The lifting arm of a 5 t jack ends in two 15 mm steel cheeks with a cross pin that carries the saddle. A load at the saddle's side pushes one cheek down and lifts the other. This part joins the cheeks so that they share it.

Datum: the pin's axis and the arm's middle plane, with the arm lowered.
- The cheeks' inner faces are 46 mm apart. Near the pin their edges run at least 21.5 mm above its axis and 23 mm below. Their front ends are rounded, 23 mm from the axis.
- The pin is 24.8 mm in diameter and passes through.
- The saddle's stem ends 25 mm above the axis, and the arm turns 76° nose-up beneath it.
- To share a full side load, 58.6 kN must cross the gap.
- The pin is to be locked by two M6 screws, 8 mm either side of the middle, tightened from straight above.
- Needed: 600 a year.

Joining two cheeks against opposite forces takes a closed section, and hollow section comes ready-made. I use S355, 100 × 40 × 5 mm, sawn to 46 mm and welded to both cheeks. A height of 40 mm is what fits within their edges.

Its two upright walls carry 58.6 kN / (2 × 5 × 35 mm) = 167 MPa in shear. Bending at the ends is 58.6 kN × 23 mm over 15.4 cm³, or 88 MPa. S355 yields at about 205 MPa in shear, so both hold.

Fillet welds round plain ends wouldn't hold. At 240 MPa in the weld, the walls' shear needs a throat of 167 × 5 / 240 = 3.5 mm, but ahead of the front wall a fillet finds at most 23 - 18.5 = 4.5 mm of cheek, which gives a throat of 3.2 mm. Above the top wall it finds only 1.5 mm of cheek, and at the front corners none. So both ends have a 4 mm × 45° bevel all round the outside. Filled flush, it gives the weld a 4 mm throat within the wall, which the shear loads to 167 × 5 / 4 = 209 MPa.

The section surrounds the pin, with its front wall 1 mm clear of the pin's hole. Its rounded front corner reaches 23.1 mm from the axis, so it swings past the stem with 1.9 mm to spare. A square corner would reach 27 mm and strike. The top wall has two M6 holes for the locking screws, tapped after welding.

CAD program (CadQuery, mm):

```python
"""Nose box, drawn with y up, x toward the arm's nose and z along the pin."""

import cadquery as cq

ROOM = 1
M6 = (6, 1)  # diameter and pitch of the set screws; these go in with locking compound
CHEEK_Y = 23
TIP_PIN_D = 25
BOX_L = 100
BOX_H = 40
BOX_WALL = 5
BEVEL = 4  # at 45 degrees round both ends, for the welds to the cheeks
TIP_SCREW_Y = 8

middle = (TIP_PIN_D / 2 + ROOM + BOX_WALL - BOX_L / 2, 0, 0)

cavity = (
    cq.Workplane("XY", origin=middle)
    .box(BOX_L - 2 * BOX_WALL, BOX_H - 2 * BOX_WALL, 2 * CHEEK_Y)
    .edges("|Z")
    .fillet(BOX_WALL)
)
box = (
    cq.Workplane("XY", origin=middle)
    .box(BOX_L, BOX_H, 2 * CHEEK_Y)
    .edges("|Z")
    .fillet(2 * BOX_WALL)
    .faces("|Z")
    .edges()
    .chamfer(BEVEL)
    .cut(cavity)
)

# for the pin's set screws, tightened from above before the saddle's stem is in
screw_holes = (
    cq.Workplane("XZ", origin=(0, BOX_H / 2, 0))
    .pushPoints([(0, TIP_SCREW_Y), (0, -TIP_SCREW_Y)])
    .circle(M6[0] / 2)
    .extrude(BOX_WALL)
)

result = box.cut(screw_holes)
```
